Behind the cabinet of a rail robot a sloping sheet leads down to the flat deck. It needs a support along each side, 60 a year in all. Datum: the cabinet's rear face and the top of the side rail.

The rail is 20 mm wide with a 6 mm slot along its middle. The sheet's underside starts 69 mm above the rail at the cabinet and meets the rail's height 200 mm further back, a slope of 19°. It is held by M4 screws, square to the sheet, 94 and 160 mm from the cabinet. Side panels lie against the rail's outer face and rise past it.

Expect an elbow or a tool box on the sheet, 200 N, and drips from the crop. The sheet comes off for service, so its threads must last.

The slope is the whole task, and a print in PA12 powder gives it without bending or milling. The wedge is 18 mm wide, 1 mm inside the rail at each side, and 170 mm long. It falls from 68 mm to 10 mm and ends before the sheet gets too close to the rail for a screw.

The sheet's screws go into brass M4 inserts, set square to the slope, because threads in nylon wouldn't stand repeated service. Under the rear one about 6 mm of plastic is left.

Two M4 screws hold the wedge to the rail's slot, 45 and 125 mm from the cabinet. Each clamps a floor 4 mm thick at the bottom of a 9 mm well, so short screws do.

Two windows take material out of the high end, with 8 to 9 mm left above and below. The wedge is the same about its middle plane and serves left and right.

The model, in FreeCAD:

```python
"""Deck wedge. The cabinet's rear face is x = 180, the rail's top z = 166 and its middle y = 0; x runs away from the cabinet."""

import math
import FreeCAD as App
import Part
from FreeCAD import Vector

PZ = Vector(0, 0, 1)
CLEAR = {2: 2.4, 2.5: 2.9, 3: 3.4, 4: 4.5, 5: 5.5, 6: 6.6}  # ISO 273, medium
INSERT_LENGTH = {3: 4, 4: 6, 5: 8}
SHEET = 2
DECK_Z = 166
CABINET = 180
RAMP_TOP, RAMP_END = 237, 380
RAMP_ANGLE = math.degrees(math.atan2(RAMP_TOP - DECK_Z - SHEET, RAMP_END - CABINET))
RAMP = App.Placement(Vector(CABINET, 0, RAMP_TOP), App.Rotation(Vector(0, 1, 0), RAMP_ANGLE)) * App.Placement(
    Vector(0, 0, -SHEET), App.Rotation()
)  # underside of the sloping deck
RAMP_SCREWS, WEDGE_SCREWS = (100, 170), (225, 305)


def holes(d, points, way, depth):
    return [Part.makeCylinder(d / 2, depth, p, way) for p in points]


def insert_holes(size, points, way):
    return holes(size + 1, points, way, INSERT_LENGTH[size] + 1.5)


def prism(points, start, end, radius=0):
    """A prism along y through (x, z) corners; a radius rounds them all."""
    corners = [Vector(x, start, z) for x, z in points]
    face = Part.Face(Part.makePolygon(corners + corners[:1]))
    solid = face.extrude(Vector(0, end - start, 0))
    if radius:
        middle = (start + end) / 2
        solid = solid.makeFillet(radius, [e for e in solid.Edges if abs(e.CenterOfMass.y - middle) < 1e-4])
    return solid


def ramp_point(x, y, z=0):
    return RAMP.multVec(Vector(x, y, z))


RAMP_UP = ramp_point(0, 0, 1) - ramp_point(0, 0)

high, low = ramp_point(2, 0), ramp_point(RAMP_SCREWS[1] + 12, 0)
wedge = prism([(high.x, DECK_Z), (low.x, DECK_Z), (low.x, low.z), (high.x, high.z)], -9, 9)
wedge = wedge.cut(prism([(190, DECK_Z + 8), (214, DECK_Z + 8), (214, DECK_Z + 48), (190, DECK_Z + 56)], -9, 9, 3))
wedge = wedge.cut(prism([(236, DECK_Z + 8), (262, DECK_Z + 8), (262, DECK_Z + 31), (236, DECK_Z + 40)], -9, 9, 3))
wedge = wedge.cut(holes(CLEAR[4], [Vector(x, 0, DECK_Z) for x in WEDGE_SCREWS], PZ, 4))
wedge = wedge.cut(holes(9, [Vector(x, 0, DECK_Z + 4) for x in WEDGE_SCREWS], PZ, 70))
wedge = wedge.cut(insert_holes(4, [ramp_point(x, 0) for x in RAMP_SCREWS], RAMP_UP * -1))

result = wedge.removeSplitter()
Part.show(result)
```
